- Keeps a conveyor roller from drifting along its fixed axle toward the side rail.
- Slides on a 15 mm ground axle, between the rail's flat face and the inner ring of a ball bearing, 5 mm apart.
- The bearing's inner ring is 20.4 mm across at its face; the turning outer ring starts at 20.8 mm.
- Must not clamp the bearing when the axle is bolted up between its rails.
- Side push when the cart brakes under load: about 440 N.
- 1,000 a year.

A plain ring fills the gap and saves a second groove and clip on the axle. It is 4.5 mm long in a 5 mm gap: the missing half millimetre means that tightening the axle's bolts never loads the bearing sideways.

The outside is 20 mm, so it bears on the inner ring alone and stays 0.4 mm a side away from the ring that turns. A 15.2 mm bore slips over the axle by hand.

Push is no concern: 440 N over 133 mm² is about 3 MPa. Aluminium 6061-T6 is ample and quick to cut, so the rings are drilled, turned and parted off from bar.

The part in CadQuery (millimetres):

```python
"""Axle sleeve."""

import cadquery as cq

HUB_END_GAPS = (5, 14)
SLEEVE_D = 20
SLEEVE_BORE = 15.2
SLEEVE_PLAY = 0.5

sleeve = (
    cq.Workplane("XY")
    .circle(SLEEVE_D / 2)
    .circle(SLEEVE_BORE / 2)
    .extrude(HUB_END_GAPS[0] - SLEEVE_PLAY)
)

result = sleeve
```
